This panel closes a robot's upper rear and carries its controls and rear cameras. Five a year, outdoors. Seen from behind: x to the right of the middle, z from the ground, depth forward from the panel's outer plane.

- Corner pieces start at x = ±90 and stand 6 mm proud. M3 screws come through them at x = ±94, z = 247, 294, 341; their rear faces are 4 mm deep. Below z = 210 the corners lean in, by 4 mm at z = 190.
- Below: M4 screws at x = ±70, 37 mm deep, into a face at z = 190.
- Roof: seal at z = 378, sheet from 380 to 382, rear edge notched 150 mm wide and 15 deep. It must fit one way round only.
- Isolator: 22 mm barrel, two M5 at 58 mm, key reaching 24 mm from the wall's inside. Charge socket: M16.
- Depth camera 90 × 25 × 25 mm, face 84 × 21, at z = 352. Tracking camera 108 × 24.5 mm at x = −6, z = 322.5. Both are sealed to the panel with silicone. Their bracket, level with the depth camera's back, has 2.9 mm tapping screws at x = ±32, z = 301.5 and 372.5.

Nothing may stick out past the corners.

The isolator's key sets the shape. Through a 3 mm wall it stands 21 mm out, so the middle is sunk 15 mm and the key ends level with the corners. The recess is 150 mm wide, like the roof's notch, and starts at z = 214.

With only five a year and this many seats and bosses, I print it in PA12. Two ribs, 12 mm deep, cross the back above and below the controls, where hands push and turn.

The depth camera's opening is stepped, so its rim covers the camera's edge. The tracking camera's opening fits its whole outline. Four 8 mm bosses reach back to the bracket, with 2.3 mm pilot holes.

Flanges reach behind both corners and hold M3 inserts, so the screws go in from outside. A foot at the bottom has two M4 holes. A 30 mm wide lip stands up in the roof's notch: if the roof is turned round, its full edge lands on the lip and it won't seat.

CAD program (OpenSCAD, mm):

```openscad
// Rear panel. x and z are the brief's; y runs forward, and the panel's outer plane is at y = -329.

$fn = 96;
eps = 0.01;

WAIST_Z = 190;
PROFILE = 20;
SHEET_T = 2;
BAND_Z = WAIST_Z + PROFILE;
ROOF_Z = 380;
RIM_Z = ROOF_Z - 2;
WALL = 3;
FLANGE_T = 4;
SEAM = 0.3;
BAND_IN = 4;
RIB = [4, 12];
RIB_ZS = [230, 280];
END_X = 90;
END_Y = -329;
RIB_Y = -325;
END_SCREW_X = 94;
END_ROWS = [247, 294, 341];
END_FOOT = [70, -292];
NOTCH_X = 75;
NOTCH_DEEP = 15;
NOTCH_Z = 214;
DEPTH_CAM = [90, 25, 25];
DEPTH_FACE = [84, 21];
DEPTH_Z = 352;
TRACK_CAM = [108, 24.5, 12.5];
TRACK_X = -6;
TRACK_Z = 322.5;
BRACKET_Z = 337;
DEPTH_SINK = 1.5;
BRACKET_SCREWS = [for (x = [-32, 32], y = [-35.5, 35.5]) [x, y]];
CONTROLS_Z = 255;  // on the rear panel
SWITCH_X = 35;
CHARGE_X = -45;
ISOLATOR_PITCH = 58;
CLEAR_4 = 4.5;  // clearance holes
CLEAR_5 = 5.5;

END_FEET = [END_FOOT, [-END_FOOT[0], END_FOOT[1]]];
DEPTH_BACK = DEPTH_SINK + DEPTH_CAM[2];
HALF = END_X - SEAM;

function span(size) = [-size / 2, size / 2];

// A box between limits.
module slab(x, y, z) {
    translate([min(x), min(y), min(z)])
        cube([abs(x[1] - x[0]), abs(y[1] - y[0]), abs(z[1] - z[0])]);
}

// Cylinders between two heights.
module pins(d, z, spots = [[0, 0]]) {
    for (p = spots)
        translate([p[0], p[1], min(z)])
            cylinder(d = d, h = abs(z[1] - z[0]));
}

// Pins that run out of both faces.
module holes(d, z, spots = [[0, 0]]) {
    pins(d, [min(z) - eps, max(z) + eps], spots);
}

module slot(width, height) {
    hull()
        for (x = span(width - height))
            translate([x, 0]) circle(d = height);
}

module rounded(width, height, radius) {
    offset(r = radius)
        square([width - 2 * radius, height - 2 * radius], center = true);
}

// A plane on the panel: z out of it, y up.
module end_face(sunk, x = 0, z = 0) {
    translate([x, END_Y + sunk, z]) rotate([90, 0, 0]) children();
}

// An opening from the plane through one wall.
module window() {
    translate([0, 0, -WALL - eps])
        linear_extrude(WALL + 2 * eps) children();
}

// The panel between two corners; its middle lies deeper.
module shell() {
    foot_y = END_FOOT[1] + 10;
    section = [
        [END_Y, RIM_Z], [END_Y, BAND_Z],
        [END_Y + BAND_IN, WAIST_Z], [foot_y, WAIST_Z],
        [foot_y, WAIST_Z + FLANGE_T],
        [END_Y + BAND_IN + WALL, WAIST_Z + FLANGE_T],
        [END_Y + WALL, BAND_Z], [END_Y + WALL, RIM_Z]
    ];
    difference() {
        union() {
            rotate([90, 0, 90])
                linear_extrude(2 * HALF, center = true) polygon(section);
            slab(span(2 * (NOTCH_X + WALL)), [END_Y, END_Y + NOTCH_DEEP + WALL], [NOTCH_Z - WALL, RIM_Z]);
        }
        slab(span(2 * NOTCH_X), [END_Y - 1, END_Y + NOTCH_DEEP], [NOTCH_Z, ROOF_Z]);
    }
}

// flanges behind the corners
module flanges() {
    tall = [END_ROWS[0] - 6, END_ROWS[2] + 6];
    for (side = [1, -1]) {
        slab([side * (HALF - 4), side * HALF], [END_Y + 1, RIB_Y + 1], tall);
        slab([side * (HALF - 4), side * (END_SCREW_X + 6)], [RIB_Y, RIB_Y + 8], tall);
    }
}

// a lip stands in the roof's notch: turned round, the roof doesn't seat
module lip() {
    end_face(NOTCH_DEEP, 0, ROOF_Z) {
        slab(span(30), [-12, SHEET_T], [SEAM, WALL]);
        slab(span(30), [-12, -4], [-1, WALL]);
    }
}

difference() {
    union() {
        shell();
        flanges();
        for (z = RIB_ZS)
            end_face(NOTCH_DEEP, 0, z)
                slab(span(2 * (NOTCH_X + WALL)), span(RIB[0]), [-WALL - RIB[1], -WALL + 1]);
        end_face(NOTCH_DEEP, 0, BRACKET_Z)
            pins(8, [-DEPTH_BACK, -1], BRACKET_SCREWS);
        lip();
    }

    // corner screws and feet
    rotate([90, 0, 0])
        holes(4, [-RIB_Y - 8, -RIB_Y], [for (side = [1, -1], z = END_ROWS) [side * END_SCREW_X, z]]);
    holes(CLEAR_4, [WAIST_Z, WAIST_Z + FLANGE_T], END_FEET);

    // the depth and the tracking camera
    end_face(NOTCH_DEEP, 0, DEPTH_Z)
        window() slot(DEPTH_FACE[0] + 0.6, DEPTH_FACE[1] + 0.6);
    end_face(NOTCH_DEEP + DEPTH_SINK - SEAM, 0, DEPTH_Z)
        translate([0, 0, -WALL])
            linear_extrude(WALL) slot(DEPTH_CAM[0] + 0.6, DEPTH_CAM[1] + 0.6);
    end_face(NOTCH_DEEP, TRACK_X, TRACK_Z)
        window() rounded(TRACK_CAM[0] + 0.6, TRACK_CAM[1] + 0.6, 3.3);
    end_face(NOTCH_DEEP, 0, BRACKET_Z)
        pins(2.3, [-DEPTH_BACK - eps, 11 - DEPTH_BACK], BRACKET_SCREWS);

    end_face(NOTCH_DEEP, 0, CONTROLS_Z) {
        // the isolator's barrel and screws
        holes(22.4, [-WALL, 0], [[SWITCH_X, 0]]);
        holes(CLEAR_5, [-WALL, 0], [for (x = span(ISOLATOR_PITCH)) [SWITCH_X + x, 0]]);
        holes(16.4, [-WALL, 0], [[CHARGE_X, 0]]);  // GX16
    }
}
```
